Four small spools turn on one fixed shaft, which is what I'd like you to draw; 200 a year. Measure from its middle. The spools have 3.5 mm bores and, with thin spacers, fill 11 mm to each side. Beyond that the shaft lies in plastic seats, from 11.15 to 14.2 mm, each with a flat wall 0.8 mm from the axis. At proof load each spool pushes sideways with about 50 N. The shaft must not turn. It also has to stop the four spacers from turning, by tongues 0.8 mm wide that reach in to 0.9 mm from the axis, and hold the inner ends of four flat springs, 0.08 mm thick and 1.9 mm wide, which lie between the tongues. Greased, but sweat gets in.

Bending sizes it. Four loads of 50 N spread over a span of about 23 mm give 200 × 23 / 8 = 575 N mm. A 3.45 mm round with a groove has a section modulus of about 3 mm³, so the stress is some 190 MPa. Bright-drawn stainless 303 carries that, stands sweat under its grease and mills easily.

The bar is ground to 3.45 mm, for a running fit of 0.05 in the spools, and cut to 28 mm.

One groove, 1 mm wide, runs the whole length. It takes the spacers' tongues and the springs' ends alike, so no part needs a position of its own along the shaft. At each end a flat, 3 mm long, keys the shaft in its seat. The flats and the groove's floor lie equally far from the axis, 0.75 mm, so they are milled at one depth setting.

The model, in OpenSCAD:

```openscad
// Arbor. The spools run on it, greased; its groove takes their spacers' tongues and their springs' inner ends, and its flats keep it from turning.

$fn = 96;
eps = 0.01;

PITCH = 5.5;
LANES = [for (k = [1.5, 0.5, -0.5, -1.5]) PITCH * k];  // middles of the four spools, each with its spacer, along the shaft
END_FLOAT = 0.3;
ROOM_WIDTH = len(LANES) * PITCH + END_FLOAT;
// the flats and the groove's floor lie equally far from the axis
ARBOR = 3.45;
ARBOR_LENGTH = 28;
ARBOR_FLAT = 0.75;
ARBOR_GROOVE = 1;
ARBOR_SHOULDER = (ROOM_WIDTH - END_FLOAT) / 2;  // where the flats begin

module groove() {
    translate([ARBOR_FLAT, -ARBOR_GROOVE / 2, -ARBOR_LENGTH / 2 - eps])
        cube([ARBOR, ARBOR_GROOVE, ARBOR_LENGTH + 2 * eps]);
}

module flat() {
    translate([ARBOR_FLAT, -ARBOR / 2, ARBOR_SHOULDER])
        cube([ARBOR, ARBOR, ARBOR_LENGTH / 2 - ARBOR_SHOULDER + eps]);
}

difference() {
    cylinder(d = ARBOR, h = ARBOR_LENGTH, center = true);
    groove();
    flat();
    mirror([0, 0, 1]) flat();
}
```
